In a robot's wrist a small pinion shaft runs in two 6900 ball bearings, 10 x 22 x 6, inside one straight bore of 22.01 mm. Something must keep the two outer rings apart.

- The facing sides of the bearings are 50 mm apart.
- Between the inner rings sits a turning sleeve, 13.5 mm in diameter and also 50 mm long. Both distances must agree, or the bearings are strained or loose.
- Behind the rear outer ring is a shoulder; in front of the front one, a circlip.
- Thrust from the gears is about 125 N at peak torque.
- The space holds some grease.
- The part goes in by hand with the bearings. 400 a year.

Only the length has to be exact. It must equal that of the inner sleeve, so I face this tube to 50 mm to match it; both end faces then come out square to the axis.

The rest follows from what it must not touch. An outside of 21.3 mm slides into the 22.01 mm bore with 0.35 mm to spare all round, so it can't jam or disturb the bearings' seats. A bore of 19.3 mm leaves 2.9 mm to the turning sleeve and puts the end faces on the outer rings only.

The wall is 1 mm. Its area is π/4 x (21.3² - 19.3²) = 64 mm², so 125 N presses it with 2 MPa. Mild steel tube is ample, and being steel like the sleeve it grows with it when the wrist warms up.

The part in CadQuery (millimetres):

```python
"""Outer spacer."""

import cadquery as cq

PINION_BEARING = (10, 22, 6)
PINION_BEARINGS_X = (27, 83)
SPACER = (13.5, 10.5, PINION_BEARINGS_X[0] + PINION_BEARING[2], PINION_BEARINGS_X[1])
OUTER_SPACER = (21.3, 19.3, *SPACER[2:])


def make_sleeve(d, bore, z0, z1):
    return cq.Workplane("XY", origin=(0, 0, z0)).circle(d / 2).circle(bore / 2).extrude(z1 - z0)


result = make_sleeve(*OUTER_SPACER)
```
